- The hard shell of a prosthetic fingertip. It carries a soft grip pad on its palm side.
- Datum: end-joint axis; X to the tip, Y to the back.
- Sits on a metal spigot 5 mm wide and 5.4 mm high that ends at X = 11.4, with an M2 thread in its end. At the rear the same metal part has a horn, also 5 mm wide, whose top rises from Y = 2.7 at X = 1.4 to Y = 6.9 at X = -6.9. The M2 x 6 cap screw has a head 3.8 mm across and 2 mm long, takes a 1.5 mm key, and should not get lost when the shell is taken off.
- Behind it, the middle segment's cheeks are 8 mm over all, with R2.9 ends about the axis. The shell swings 48° against them. The segment's cover is about 14 mm wide; with the finger straight it ends at X = -3.7 on the back and about X = -6.5 at the sides.
- Stay within 23 mm of the axis, and within 18 mm of width because of the next finger.
- 98 N sideways and 30 N pinch; knocks, water.
- 800 a year, with no budget for steel moulds.

With no steel mould, and with a pocket, an undercut and a captive screw in one small shell, powder-printed PA12 fits best. It is tough against knocks and needs no draft.

Outside, the shell is a rounded finger end about 16 mm wide that reaches 20 mm from the axis. Inside, a socket 5.3 x 5.7 mm takes the spigot with 0.15 mm a side. Powder printing holds only about ±0.25 mm, so with 0.1 mm a side a socket could come out 0.05 mm too tight for the spigot; with 0.15 mm the tightest still has 0.05 mm to spare. The loosest has 0.55 mm of play in all, so the tip can shift a little under a hard sideways push. The screw has 0.3 mm a side in its slots, twice the socket's gap, so the sideways load passes through flat faces and not through the screw.

The screw bears on a 1.4 mm wall in front of the spigot. It drops in through a slot from the palm side, which the pad then closes. The slot is 4.4 mm wide at the head, and the pad's designer is asked to make the pad's plug as wide. A 2 mm port in the tip lets the key through.

The palm side is recessed for the pad, with an undercut along the rim to hold it. The rear is cut away, with 0.4 mm a side round the cheeks, so that the tip can swing.

CAD program (CadQuery, mm):

```python
"""Tip cover."""

import math
import cadquery as cq


def turn(degrees):
    return complex(math.cos(math.radians(degrees)), math.sin(math.radians(degrees)))


def angle(p):
    return math.degrees(math.atan2(p.imag, p.real))


def xy(p):
    return p.real, p.imag


LINK_HALF, SIDE_PLAY = 2.5, 0.1
SPIGOT_PLAY = 0.15  # a side, as powder printing can take 0.25 off the socket's width
M2_CLEAR = 2.6  # the screw has more play than the spigot, here and round its head, so that the socket's faces bear first
EYE_R = 2.7
MIDDLE_HALF = 4
SPIGOT_L = 11.4
PRINT_GAP = 0.3
GROOVE_DEEP = 0.5
TIP_ROWS = [(-8, -7.6, 7.6, -4.4, 7.6, (2.7, 2.4), -1.6), (-1, -8.1, 8.1, -6, 8, (2.7, 2.4), -1.6), (20, -7.9, 7.9, -7.7, 7.3, (2.3, 2.4), -1.6)]
TIP_END = 13
TIP_LIP = 0.8
PAD_T = 1.8
PAD_SEAM = 0.5
PAD_LIP, PAD_LIP_W, PAD_PLUG = 0.5, 1.2, -2.3  # the pad's rim keys into an undercut, and its plug shuts the screw in
PAD_LINE = [(-9, 0.6), (0, -0.5), (6, 0.2), (13, 0.1), (23, 1.2)]
TIP_WALL, TIP_SCREW_L, TIP_HEAD, TIP_HEAD_L, KEY_PORT = 1.4, 6, 4.4, 2.3, 2


def side_view(half):
    """The workplane for a side view that is extruded by 2 * half, to both sides of the middle plane."""
    return cq.Workplane("XY", origin=(0, 0, -half))


def belt(outline, *wheels):
    """The outline of a belt run anticlockwise round (centre, radius); a radius of 0 is a corner."""
    ways = [turn(angle(q - p) + math.degrees(math.asin((r - s) / abs(q - p)))) for (p, r), (q, s) in zip(wheels, wheels[1:] + wheels[:1])]
    for k, (centre, r) in enumerate(wheels):
        before, after = ways[k - 1], ways[k]
        start, end = centre - 1j * r * before, centre - 1j * r * after
        outline = outline.lineTo(*xy(start)) if k else outline.moveTo(*xy(start))
        if r:
            sweep = angle(after / before) % 360
            outline = outline.threePointArc(xy(centre + (start - centre) * turn(sweep / 2)), xy(end))
    return outline.close()


def section(x, y0, y1, z0, z1, n, mid):
    """The outline across X at x: y0 to y1 wide at height mid, z0 to z1 high; n: 2 an ellipse, 3 full, (above, below)."""
    y, half, edges = (y0 + y1) / 2, (y1 - y0) / 2, []
    for high, power in zip((z1 - mid, z0 - mid), n):
        turns = [k * math.pi / 400 for k in range(401)]
        rise = [abs(math.sin(t)) ** (2 / power) if 0 < k < 400 else 0 for k, t in enumerate(turns)]
        fine = [cq.Vector(x, y + half * math.copysign(abs(math.cos(t)) ** (2 / power), math.cos(t)), mid + high * r) for t, r in zip(turns, rise)]
        run = [0]
        for a, b in zip(fine, fine[1:]):
            run.append(run[-1] + (b - a).Length)
        points = [fine[0]]
        for k in range(1, 12):
            s = run[-1] * k / 12
            i = sum(r <= s for r in run) - 1
            points.append(fine[i] + (fine[i + 1] - fine[i]) * ((s - run[i]) / (run[i + 1] - run[i])))
        points.append(fine[-1])
        ways = [cq.Vector(0, 0, way * high).normalized() * (run[-1] / 12) for way in (1, -1)]
        edges.append(cq.Edge.makeSpline(points, tangents=ways, parameters=list(range(13)), scale=False))
    return cq.Wire.assembleEdges(edges)


def closed_end(row, depth):
    """Rows that close an end over depth with a dome."""
    x, y0, y1, z0, z1, n, mid = row
    y, out = (y0 + y1) / 2, []
    for f in (0.12, 0.2, 0.3, 0.4, 0.5, 0.6, 0.7, 0.8, 0.87, 0.93, 0.97, 0.99, 1):
        out.append((x + depth * (1 - math.sqrt(1 - f * f)), y + (y0 - y) * f, y + (y1 - y) * f, mid + (z0 - mid) * f, mid + (z1 - mid) * f, n, mid))
    return out


def even(rows, count=22):
    """Rows at even steps, on curves that pass through the given ones and never overshoot them."""
    flat = [(*r[:5], *r[5], r[6]) for r in rows]
    steps = [math.hypot(b[0] - a[0], max(abs(v - u) for u, v in zip(a[1:5], b[1:5]))) for a, b in zip(flat, flat[1:])]
    rates = [[(v - u) / h for u, v in zip(a, b)] for a, b, h in zip(flat, flat[1:], steps)]
    slopes = [rates[0], *([2 * p * q / (p + q) if p * q > 0 else 0 for p, q in zip(a, b)] for a, b in zip(rates, rates[1:])), rates[-1]]
    out = []
    for i in range(count):
        s, k = i * sum(steps) / (count - 1), 0
        while k < len(steps) - 1 and s > steps[k]:
            s, k = s - steps[k], k + 1
        t, h = s / steps[k], steps[k]
        r = [(1 + 2 * t) * (1 - t) ** 2 * a + t * (1 - t) ** 2 * h * p + t * t * (3 - 2 * t) * b + t * t * (t - 1) * h * q for a, b, p, q in zip(flat[k], flat[k + 1], slopes[k], slopes[k + 1])]
        out.append((*r[:5], (r[5], r[6]), r[7]))
    return out


def laid(rows, wall=0.0):
    """The sections of a body, or of the room that lies wall inside it and runs out past its open end."""
    if wall:
        near = [(rows[max(k - 1, 0)], rows[min(k + 1, len(rows) - 1)]) for k in range(len(rows))]
        rows = [(r[0], *(r[i] + wall * math.hypot(1, (b[i] - a[i]) / (b[0] - a[0])) * (1 if i % 2 else -1) for i in range(1, 5)), *r[5:]) for r, (a, b) in zip(rows, near)]
    first, *middle, last = rows
    first = (first[0] - min(wall, 1), *first[1:])
    last = (last[0] - wall, *last[1:])
    return even([first, *middle, *closed_end(last, -max(TIP_END - wall, 1))[::-1]])


DORSAL_UP = cq.Plane(origin=(0, 0, 0), xDir=(1, 0, 0), normal=(0, 1, 0))


def tip_body(wall=0.0):
    """A smooth solid along X through the tip's rows (x, y0, y1, z0, z1, n, mid)."""
    wires = [section(*r).moved(DORSAL_UP.location) for r in laid(TIP_ROWS, wall)]
    return cq.Workplane(obj=cq.Solid.makeLoft(wires))


def palmar_side(below=0.0):
    """All that lies on the pad's side of the seam."""
    line = [(x, y - below) for x, y in PAD_LINE]
    return side_view(12).spline(line).lineTo(line[-1][0], -14).lineTo(line[0][0], -14).close().extrude(24)


def pad_core():
    """What the pad wraps: the cover's belly, the undercut along its rim, and the slot for the plug."""
    slot = cq.Workplane("XY", origin=(SPIGOT_L + TIP_WALL, PAD_PLUG - 8, -TIP_HEAD / 2)).box(TIP_HEAD_L, 8, TIP_HEAD, centered=False)
    return tip_body(PAD_T + PAD_LIP).union(tip_body(PAD_T).intersect(palmar_side(PAD_LIP_W))).cut(slot)


# What the fingertip gives up to the middle segment as it swings, and the port for the key.
rear = (
    side_view(10)
    .polyline([(-12, 12), (-3.1, 12), (-3.4, 4.2), (-5.9, 0.6), (-4.8, -3.4), (1.6, -6.6), (1.6, -12), (-12, -12)])
    .close()
    .extrude(20)
    .edges("|Z")
    .edges(cq.selectors.BoxSelector((-4, -7, -1), (2, 5, 1)))
    .fillet(3)
    .edges("|Z")
    .edges(cq.selectors.BoxSelector((-6.5, -4, -1), (-4.5, 1, 1)))
    .fillet(4)
)
swing_half = MIDDLE_HALF + SIDE_PLAY + PRINT_GAP
swing = belt(side_view(swing_half), (0j, 3.3), (-2.6 + 3.6j, 1), (-12 + 5j, 0), (-12 - 12j, 0), (-1.4 - 12j, 0)).extrude(2 * swing_half)
key_port = cq.Workplane("YZ", origin=(SPIGOT_L, 0, 0)).circle(KEY_PORT / 2).extrude(12)

y = EYE_R + SPIGOT_PLAY
socket_half = LINK_HALF + SPIGOT_PLAY
socket = (
    side_view(socket_half)
    .polyline([(-9, -y), (SPIGOT_L, -y), (SPIGOT_L, y), (1, y), (-3.6, 6.9), (-9, 6.9)])
    .close()
    .extrude(2 * socket_half)
)

cover = (
    tip_body()
    .cut(rear)
    .edges()
    .filter(lambda e: e.geomType() == "BSPLINE" and e.BoundingBox().xmax < 2)
    .fillet(TIP_LIP)
    .cut(palmar_side(-PAD_SEAM).cut(tip_body(GROOVE_DEEP)))  # the seam along the pad is a groove
    .cut(palmar_side().cut(pad_core()))
    .cut(swing)
    .cut(key_port)
    .cut(socket)
)

seat = SPIGOT_L + TIP_WALL
for d, x0, x1 in ((M2_CLEAR, seat - TIP_SCREW_L - 0.3, seat), (TIP_HEAD, seat, seat + TIP_HEAD_L)):  # the screw drops in from the palmar side and is then captive
    cover = cover.cut(cq.Workplane("YZ", origin=(x0, -4.5, 0)).slot2D(9 + d, d).extrude(x1 - x0))

result = cover
```
